This rib stands in the wing at the aileron's inner end. Positions are y aft from the aircraft's datum and z from the chord plane.

- **Section:** leading edge y 76.6, chord 440.8 mm; NACA four-digit form, 9% of chord above and 5% below; skins 1.1 mm.
- **Leading edge:** an inner strip fills the first 14 mm.
- **Spar at y 208.9:** a 6 mm web, already standing and notched from above down to z 26.2; caps 22.4 × 4 mm, their middles at z 36.3 and -18.7.
- **Stringers, 3 mm thick:** above at 10, 19, 46, 58 and 72% of chord, 14.1 mm deep, square to the skin; below at 58%, 12 mm deep, upright.
- **Aileron:** its 3 mm hinge wire, at y 455.4 and z 2.8, must be stopped by the rib's outer face. Its servo's lead, 5 mm thick, passes through the rib at y 304, z 7.

It passes 310 N of air load into the web. Dry inside, some damp. 80 a year.

The rib shapes the skins, ties the stringers to the spar and stops the hinge wire. It is 4 mm birch plywood, laser-cut and varnished, because every joint is then a slot that locates itself.

A 6.5 mm slot from below lets the rib drop over the standing web. The web's own notch receives the rib's upper part, and a 7.8 mm bridge remains between slot and cap. About 43 mm of web is glued on both sides: 310 N over 344 mm² is 0.9 MPa.

Stringer notches are 3.5 mm wide and 0.2 mm deeper than the stringers. The nose is cut off 15.5 mm behind the leading edge, clear of the strip. The rib runs back to 91% of the chord, past the hinge line, so its face closes the wire's end. Four windows clear of the notches save weight, and the one from y 287 to 322 also lets the servo's lead through.

CAD program (CadQuery, mm):

```python
"""Break rib, drawn flat: X is the wing's y, Y is its z, and the thickness is centred on Z = 0."""

import math
import cadquery as cq

BOND = 0.15  # glue line
PLY = 4
ROOT_LEADING, ROOT_CHORD = 15, 545
SWEEP, TAPER = 0.055, 0.093  # per mm of span
UPPER, LOWER = 0.18, -0.10
SKIN = 1.1
ROOT_X = 232
TIP_JOINT_X = 2260
SPAR_CHORD = 0.3
CAP_T, CAP_ROOT, CAP_TIP, CAP_SINK = 4, 32, 10, SKIN + 0.25
STRINGER_T, UPPER_STRINGERS, LONG_STRINGER = 3, (0.1, 0.19, 0.46, 0.58, 0.72), 0.58
NOSE_STRIP_DEPTH = 14
RIB_NOSE = NOSE_STRIP_DEPTH + 1.5
BOOM_RIB_T = 14
BREAK_RIB_X = 1120
MIDDLE_RIB_X = 1400
OUTER_RIB_X = 1970
OUTER_WEB_T = 6
WEB_LAP = 8
BOOM_X = 725


def naca(root):
    """Half thickness of the four-digit form at the square root of the chord fraction, and its slope."""
    terms = ((1.4845, 1), (-0.63, 2), (-1.758, 4), (1.4215, 6), (-0.518, 8))
    return sum(a * root ** p for a, p in terms), sum(a * p * root ** (p - 1) for a, p in terms)


def foil_edge(nose, length, thick, wall, end):
    """Points on one surface of an aerofoil from its nose to the fraction end of its chord, taken in by wall."""
    side, points = math.copysign(1, thick), []
    for k in range(21):
        root = math.sqrt(end) * k / 20
        height, slope = naca(root)
        way = cq.Vector(2 * root, abs(thick) * slope).normalized()
        z = abs(thick) * length * height - wall * way.x
        points.append((nose + length * root ** 2 + wall * way.y, side * z))
    return points


def leading(x):
    return ROOT_LEADING + SWEEP * x


def chord(x):
    return ROOT_CHORD - TAPER * x


def spar_y(x):
    return leading(x) + SPAR_CHORD * chord(x)


def surface(x, y, thick):
    """Height of the wing's upper or lower surface."""
    return thick * chord(x) * naca(math.sqrt((y - leading(x)) / chord(x)))[0]


def skin_point(x, part, thick):
    """The inside of a wing skin at that part of the chord, a glue line off it, and the way in from there."""
    height, slope = naca(math.sqrt(part))
    inward = cq.Vector(abs(thick) * slope, -math.copysign(2 * math.sqrt(part), thick)).normalized()
    return cq.Vector(leading(x) + part * chord(x), thick * chord(x) * height) + inward * (SKIN + BOND), inward


def wing_profile(x, wall=SKIN + BOND, end=0.91):
    """A whole section, cut off square at the fraction end of its chord."""
    top, bottom = (foil_edge(leading(x), chord(x), thick, wall, end) for thick in (UPPER, LOWER))
    parameters = [k / 20 for k in range(21)]
    return (
        cq.Workplane("XY")
        .spline(top, parameters=parameters)
        .lineTo(*bottom[-1])
        .spline(bottom[::-1], parameters=parameters)
        .close()
    )


def window(x, y0, y1, margin=8, head=None):
    """Lightening hole between two places on the chord; head is the margin above, if that is more."""
    top, bottom = min((surface(x, y, UPPER), surface(x, y, LOWER)) for y in (y0, y1))
    top += margin - (head or margin)
    high = min(round(top - bottom) - 2 * margin, y1 - y0 - 2)
    return (
        cq.Workplane("XY")
        .center((y0 + y1) / 2, round((top + bottom) / 2))
        .slot2D(y1 - y0, high)
        .extrude(PLY, both=True)
    )


def block(y, z, width, height):
    return cq.Workplane("XY").center(y, z).rect(width, height).extrude(PLY, both=True)


STRINGERS = {"Outer stringer": ((BOOM_X + BOOM_RIB_T / 2 + 1, OUTER_RIB_X - PLY / 2 - 1), (16, 10)),
             "Lower stringer": ((BOOM_X + BOOM_RIB_T / 2 + 1, MIDDLE_RIB_X - PLY / 2 - 1), (12, 12))}
STRINGER_RUNS = [*(("Outer stringer", part, UPPER) for part in UPPER_STRINGERS),
                 ("Lower stringer", LONG_STRINGER, LOWER)]


def stringer_edge(x, part, thick):
    """Upper stringers stand square to the skin, and lower ones upright, as the ribs are lowered over them."""
    at, inward = skin_point(x, part, thick)
    return at, inward if thick > 0 else cq.Vector(0, 1)


def stringer_depth(name, x):
    (x0, x1), (first, last) = STRINGERS[name]
    return first + (last - first) * (x - x0) / (x1 - x0)


def between_stringers(x):
    """The spans of chord between the three rear stringers."""
    places = [round(leading(x) + part * chord(x)) for part in UPPER_STRINGERS[2:]]
    return [(a + 8, b - 10) for a, b in zip(places, places[1:])]


def cap_width(x):
    return CAP_ROOT + (CAP_TIP - CAP_ROOT) * (x - ROOT_X) / (TIP_JOINT_X - ROOT_X)


def cap_z(x, thick):
    """The middle of the upper or lower spar cap."""
    return thick * chord(x) / 2 - math.copysign(CAP_SINK + CAP_T / 2, thick)


def lap_z(x):
    """The floor of the notch in the spar's web that a rib lies in."""
    return cap_z(x, UPPER) - CAP_T / 2 - WEB_LAP


x = BREAK_RIB_X
spans = [(228, 268), *between_stringers(x)]

rib = wing_profile(x + PLY / 2).extrude(PLY / 2, both=True)

# Spar caps
for thick in (UPPER, LOWER):
    z = cap_z(x, thick) + math.copysign(10 - CAP_T / 2 - 0.1, thick)
    rib = rib.cut(block(spar_y(x), z, math.ceil(cap_width(x) + 0.8), 20))

# Stringers
for name, part, thick in STRINGER_RUNS:
    at, inward = stringer_edge(x, part, thick)
    notch = (
        cq.Workplane(cq.Plane(origin=at, xDir=inward, normal=(0, 0, 1)))
        .rect(2 * (stringer_depth(name, x) + 0.2), STRINGER_T + 0.5)
        .extrude(PLY, both=True)
    )
    rib = rib.cut(notch)

# Room for the nose strip
rib = rib.cut(block(leading(x) + RIB_NOSE - 40 / 2, 0, 40, 80))

# Spar web
rib = rib.cut(block(spar_y(x), lap_z(x) + 0.1 - 60 / 2, OUTER_WEB_T + 0.5, 60))

# Lightening holes
rib = rib.cut(window(x, round(leading(x) + 0.12 * chord(x)), round(spar_y(x)) - 20,
                     head=stringer_depth("Outer stringer", x) + 3))
for y0, y1 in spans:
    rib = rib.cut(window(x, y0, y1))

result = rib
```
